Design the wheel that takes a motor's torque to a drone's propeller. Datum: the rotor's axis; heights from the ground.

The brass pinion has 12 teeth, module 0.5, 20 degrees, profile shift +0.3. Its axis is 16 mm away and it spans 48.6 to 52.6 mm. The steel shaft is 3.0 mm, knurled to 3.1 mm from 56 mm upward. A spacer under the wheel ends at 48.7 mm.

The propeller's hub begins at 60 mm and seats on the wheel at 64 mm. Its socket is 5.9 mm round with two flats 5.0 mm apart, narrowing upward by 0.55 degrees a side. The housing leaves 13.9 mm radius up to 52 mm, and a 7.4 mm hole at 56.9 to 58 mm.

Peak torque is 24 mN·m and top speed 6,700 rpm, without lubrication. Low mass helps control. We need 200,000 a year.

The centre distance fixes the teeth: 2 x 16 / 0.5 = 64, less 12, leaves 52. The pinion's +0.3 shift calls for -0.3 here. The tip radius is then 13.35 mm, inside the housing's 13.9 mm.

Acetal runs dry against brass and moulds teeth and hub in one shot. At 24 mN·m the tooth force is 24 / 13 = 1.85 N. On a 3 mm face, even with a form factor of 0.3, that gives about 4 MPa. The face lies wholly within the pinion's 4 mm.

To save mass the web is 1.2 mm thick with five 4.8 mm holes.

A 6.4 mm hub rises through the housing's hole. Above 59.3 mm it becomes a 5.8 mm round with flats 4.9 mm apart, which drive the propeller with 0.05 mm a side. The top at 64 mm is its seat.

The bore is 3.0 mm over its upper 8.5 mm, where the knurl bites, and slightly wider below.

CAD program (CadQuery, mm):

```python
"""Main gear. Its long hub ends in two flats that drive the propeller. z = 0 is its underside, 49 mm above the ground."""

import math
import cadquery as cq

VESTIGE = 0.5  # room for what stands of a cut gate
MODULE = 0.5
GEAR_TEETH = 52
TOOTH_SHIFT, BACKLASH = 0.3, 0.06
BEARING = (3, 6, 2.5)  # MR63ZZ
GEAR_Z, GEAR_W, GEAR_WEB = 49, 3, 1.2
GEAR_HUB_R, DRIVE_R, DRIVE_FLATS, DRIVE_TOP = 3.2, 2.9, 4.9, 64
SHAFT_D = BEARING[0]
KNURL_L = 8
HUB_Z = (60, 68)


def slope(degrees):
    return math.tan(math.radians(degrees))


def polar(radius, degrees):
    return radius * math.cos(math.radians(degrees)), radius * math.sin(math.radians(degrees))


def post(x, y, z0, z1, radius, draft=0.6):
    """A round boss or core pin with that radius at z0, growing toward z1."""
    height = abs(z1 - z0)
    cone = cq.Solid.makeCone(radius, radius + height * slope(draft), height, cq.Vector(x, y, z0), cq.Vector(0, 0, z1 - z0))
    return cq.Workplane(obj=cone)


def stations(first, last, count):
    return [first + (last - first) * k / (count - 1) for k in range(count)]


def toothed(teeth, shift):
    """An involute outline with a tooth on +x."""
    pitch, pressure = MODULE * teeth / 2, math.radians(20)
    base, tip, root = pitch * math.cos(pressure), pitch + MODULE * (1 + shift), pitch - MODULE * (1.25 - shift)
    roll = lambda r: math.tan(a := math.acos(min(base / r, 1))) - a
    half = lambda r: math.degrees((MODULE * (math.pi / 2 + 2 * shift * math.tan(pressure)) - BACKLASH) / (2 * pitch) + roll(pitch) - roll(r))
    radii = stations(root, tip, 5)
    outline = cq.Workplane("XY").moveTo(*polar(root, -half(root)))
    for k in range(teeth):
        middle, following = 360 * k / teeth, 360 * (k + 1) / teeth
        up, down = ([polar(r, middle + way * half(r)) for r in radii] for way in (-1, 1))
        outline = (
            outline.spline(up[1:], includeCurrent=True)
            .threePointArc(polar(tip, middle), down[-1])
            .spline(down[-2::-1], includeCurrent=True)
            .threePointArc(polar(root, (middle + following) / 2), polar(root, following - half(root)))
        )
    return outline.close()


rim = MODULE * GEAR_TEETH / 2 - 2.1
shoulder, top = HUB_Z[0] - VESTIGE - 0.2 - GEAR_Z, DRIVE_TOP - GEAR_Z
flat_x, flat_y = math.sqrt(DRIVE_R**2 - (DRIVE_FLATS / 2) ** 2), DRIVE_FLATS / 2

drive = (
    cq.Workplane("XY", origin=(0, 0, shoulder))
    .moveTo(-flat_x, -flat_y)
    .lineTo(flat_x, -flat_y)
    .threePointArc((DRIVE_R, 0), (flat_x, flat_y))
    .lineTo(-flat_x, flat_y)
    .threePointArc((-DRIVE_R, 0), (-flat_x, -flat_y))
    .close()
    .extrude(top - shoulder, taper=0.55)
)
holes = cq.Workplane("XY").polarArray(7.2, 0, 360, 5).circle(2.4).extrude(GEAR_W, both=True)
shaft = cq.Workplane("XY", origin=(0, 0, 1)).circle(SHAFT_D / 2).extrude(top)

result = (
    toothed(GEAR_TEETH, -TOOTH_SHIFT)
    .extrude(GEAR_W)
    .cut(post(0, 0, GEAR_WEB, GEAR_W + 1, rim, 2))
    .union(post(0, 0, shoulder, 0.5, GEAR_HUB_R))
    .union(drive)
    .cut(holes)
    .cut(post(0, 0, top - KNURL_L - 0.5, -1, SHAFT_D / 2 + 0.02))
    .cut(shaft)
)
```
